This piece steadies the lifting hoop of a 103 kg underwater vehicle. The hoop's two legs are 12 mm rods, held by nuts on a beam further down. Your piece keeps them from leaning.

It sits on top of an upright aluminium bracket, U-shaped in plan and open aft: 84 mm wide outside, 80 mm long, with 5 mm walls. From the bracket's front face and centreline, the legs pass at 55 mm aft and 18 mm to each side. They run on into 13 mm sleeves in the beam.

When the vehicle is hoisted at a slant, each leg pushes aft with up to 1,050 N at this level. The upward pull goes to the nuts. The hoop comes out through an opening in a plastic cover, whose rim lies about 20 mm above the bracket's top edge. Seawater all round. We need 40 a year.

All the force lies in the plane of the piece, so a flat plate is enough. It is laser-cut from 8 mm 6061-T6, aluminium like the bracket, and welded to its top edge. That leaves about 12 mm under the cover's rim.

The plate covers the bracket's full 84 x 80 mm, so that the weld can run along web and cheeks. The corners are rounded to 12 mm.

Each leg bears on its hole with 1,050 / (12 x 8) = 11 MPa. Behind the hole there are still 18.7 mm of metal.

The holes are 12.5 mm, which leaves 0.25 mm round each leg. Welding would pull them out of line with the sleeves below, so they are drilled afterwards. The anodising also comes after the weld, so that it covers the joint.

The model, in build123d:

```python
"""Lift plate, where it stands in the vehicle: aft is +Y, the centreline is x = 0, the bracket's front face y = 107 and its top edge z = 762."""

from collections import namedtuple
from math import acos, radians, sin, tan
from build123d import *

DOWN = (0, 0, -1)
PITCH = {3: 0.5, 4: 0.7, 5: 0.8, 6: 1, 8: 1.25, 12: 1.5, 16: 1.5, 24: 1.5}  # of threads, fine from M12; this plate has none
POINT = 118  # drill point angle
Bore = namedtuple("Bore", "at along d depth thread sink", defaults=(0, 0))


def oblong(x0, x1, y0, y1, r=0):
    return [(x0, y0, r), (x1, y0, r), (x1, y1, r), (x0, y1, r)]


def grid(xs, ys):
    return [(x, y) for y in ys for x in xs]


def about(centre, half):
    return (centre - half, centre + half)


WELL_Y = -5
PYLON_REACH = 112
LIFT_W = 80
LIFT_HALF = 42
LIFT_TOP = 770
LIFT_PLATE_T = 8
LIFT_FRONT = WELL_Y + PYLON_REACH
LIFT_REAR = LIFT_FRONT + LIFT_W
HOOP_Y = 162
HOOP_HALF = 18
HOOP_D = 12


def outline(corners, lift=lambda x, y: 0):
    """A closed wire through (x, y, corner radius)."""
    points, bends = [Vector(*c[:2]) for c in corners], []
    for k, p in enumerate(points):
        r = corners[k][2] if len(corners[k]) > 2 else 0
        a, b = (points[k - 1] - p).normalized(), (points[(k + 1) % len(points)] - p).normalized()
        half = acos(max(-1, min(1, a.dot(b)))) / 2
        bend = [p + a * (r / tan(half)), p + (a + b).normalized() * (r / sin(half) - r), p + b * (r / tan(half))] if r else [p]
        bends.append([Vector(q.X, q.Y, lift(q.X, q.Y)) for q in bend])
    edges = []
    for bend, following in zip(bends, bends[1:] + bends[:1]):
        if len(bend) > 1:
            edges.append(Edge.make_three_point_arc(*bend))
        if (following[0] - bend[-1]).length > 1e-6:
            edges.append(Edge.make_line(bend[-1], following[0]))
    return Wire(edges)


def sketch(corners, plane=Plane.XY):
    return plane * Face(outline(corners))


def slab(corners, start, end, plane=Plane.XY, mode=Mode.ADD):
    """Extrudes an outline from one height over its plane to another."""
    return extrude(sketch(corners, plane.offset(start)), amount=end - start, dir=plane.z_dir, mode=mode)


def facing(at, normal):
    return Plane(origin=at, z_dir=normal)


def drill(bores):
    """Cuts drilled, tapped and countersunk holes."""
    cutters = []
    for b in bores:
        r = b.d / 2
        core = r - PITCH[b.d] / 2 if b.thread else r
        mouth = [(b.sink / 2, 0), (r, b.sink / 2 - r)] if b.sink else [(r, 0)]
        step = [(r, b.thread), (core, b.thread)] if b.thread else []
        profile = [(0, 0), *mouth, *step, (core, b.depth), (0, b.depth + core / tan(radians(POINT / 2)))]
        cutters.append(facing(b.at, b.along) * Solid.revolve(sketch(profile, Plane.XZ), 360, Axis.Z))
    add(cutters, mode=Mode.SUBTRACT)


HOOP_LEGS = grid(about(0, HOOP_HALF), (HOOP_Y,))
LIFT_UNDER = LIFT_TOP - LIFT_PLATE_T
LIFT_PLATE = oblong(*about(0, LIFT_HALF), LIFT_FRONT, LIFT_REAR, 12)
LIFT_PLATE_HOLES = [Bore((x, y, LIFT_TOP), DOWN, HOOP_D + 0.5, LIFT_PLATE_T + 1) for x, y in HOOP_LEGS]

with BuildPart() as plate:
    slab(LIFT_PLATE, LIFT_UNDER, LIFT_TOP)
    drill(LIFT_PLATE_HOLES)

result = plate.part
```
